- Hangs a vertical gear motor under a base plate, in line with a drive shaft; 120 a year.
- Datum: the motor's axis, at the gearhead's mounting face; z up, y rearward.
- Gearhead, below the datum: 30 mm across, 16 mm pilot standing 2 mm up, four M3 threads on a 24 mm circle at 45° to the axes.
- Base underside: z = 30.5. M4 threads at x = ±9, y = -30.5; 3 mm dowels standing out 5 mm at x = ±10.5, y = -23.
- A coupling 20 mm across fills z = 4.5 to 26.5 on the axis. Its set screws are reached from the side.
- A bearing retainer 22 mm across lies under the base on the same axis.
- Motor and shaft axes must agree within 0.1 mm.
- Load: 0.4 N·m peak torque and a 0.2 kg motor.
- Clean room, 20 to 25 °C.

A Z shape puts the fixings to one side and leaves the coupling open on the other three, so a key reaches its set screws. The single leg is 5 mm thick. Its face is 14 mm from the axis, clear of the coupling by 4 mm and of the retainer by 3.

The motor plate is 3.5 mm thick, which leaves 1 mm under the coupling. Cap heads would not fit there, so the four M3 screws are countersunk. The plate's two rear corners are cut off by 9 mm.

The foot is 5 mm thick and takes two M4 screws and both dowels. Peak torque puts 0.4/0.021 = 19 N on each dowel. The holes are reamed to 3.03 mm for a close slip fit, and they are cut in one holding with the sole and the 16 mm pilot bore. That is what keeps the axes together.

Milled 6061 bar does all this in one piece, without a weld to distort it. It is clear anodised.

The model, in OpenSCAD:

```openscad
// Motor bracket. A Z that hangs under the base by its foot. Origin: on the motor's axis, in the face that the gearhead bears on.

$fn = 96;
eps = 0.01;

CLEAR_M3 = 3.4;
CLEAR_M4 = 4.5;
M3_SINK_D = 6.8;
BASE_T = 12;
DRIVE_Y = 229;
BRACKET_W = 30;
BRACKET_T = 3.5;
BRACKET_FOOT_T = 5;
BRACKET_CORNER = 9;
BRACKET_LEG_Y = [210, 215];
BRACKET_END_Y = 245;
BRACKET_TOE_Y = 193;
BRACKET_SCREW_X = 9;
BRACKET_SCREW_Y = 198.5;
BRACKET_PIN_X = 10.5;  // two dowels in its foot keep the motor within 0.08 of the shaft's axis
BRACKET_PIN_Y = 206;
BRACKET_PILOT_D = 16;  // 16 H7 for the gearhead's pilot
MOTOR_Z = -42.5;
MOTOR_PCD = 24;
FOOT_PIN_SLIP = 3.03;
SIDES = [-1, 1];

function circle_of(pcd, count, start) =
    [for (k = [0 : count - 1]) let (a = start + 360 * k / count) pcd / 2 * [cos(a), sin(a)]];

function span(width, middle = 0) = [middle - width / 2, middle + width / 2];

function less(limits, origin) = [for (v = limits) v - origin];

// A box between the limits x, y and z.
module slab(x, y, z) {
    translate([x[0], y[0], z[0]])
        cube([x[1] - x[0], y[1] - y[0], z[1] - z[0]]);
}

// A through hole, from its top face down.
module bore(d, depth) {
    translate([0, 0, -depth - eps])
        cylinder(d = d, h = depth + 2 * eps);
}

module countersunk(d, head, depth) {
    bore(d, depth);
    translate([0, 0, -head / 2])
        cylinder(r1 = 0, r2 = head / 2 + eps, h = head / 2 + eps);
}

MOTOR_SCREWS = circle_of(MOTOR_PCD, 4, 45);
BRACKET_PINS = [for (s = SIDES) [s * BRACKET_PIN_X, BRACKET_PIN_Y]];

leg = less(BRACKET_LEG_Y, DRIVE_Y);
toe = BRACKET_TOE_Y - DRIVE_Y;
end = BRACKET_END_Y - DRIVE_Y;
height = -BASE_T - MOTOR_Z;

module plan() {
    x = BRACKET_W / 2;
    polygon([
        [-x, leg[0]],
        [x, leg[0]],
        [x, end - BRACKET_CORNER],
        [x - BRACKET_CORNER, end],
        [-x + BRACKET_CORNER, end],
        [-x, end - BRACKET_CORNER]
    ]);
}

module bracket() {
    difference() {
        union() {
            linear_extrude(BRACKET_T) plan();
            slab(span(BRACKET_W), leg, [0, height]);
            slab(span(BRACKET_W), [toe, leg[1]], [height - BRACKET_FOOT_T, height]);
        }
        translate([0, 0, BRACKET_T])
            bore(BRACKET_PILOT_D, BRACKET_T);
        for (p = MOTOR_SCREWS)
            translate([p[0], p[1], BRACKET_T])
                countersunk(CLEAR_M3, M3_SINK_D, BRACKET_T);
        for (s = SIDES)
            translate([s * BRACKET_SCREW_X, BRACKET_SCREW_Y - DRIVE_Y, height])
                bore(CLEAR_M4, BRACKET_FOOT_T);
        for (p = BRACKET_PINS)  // slip fits on the dowels
            translate([p[0], p[1] - DRIVE_Y, height])
                bore(FOOT_PIN_SLIP, BRACKET_FOOT_T);
    }
}

bracket();
```
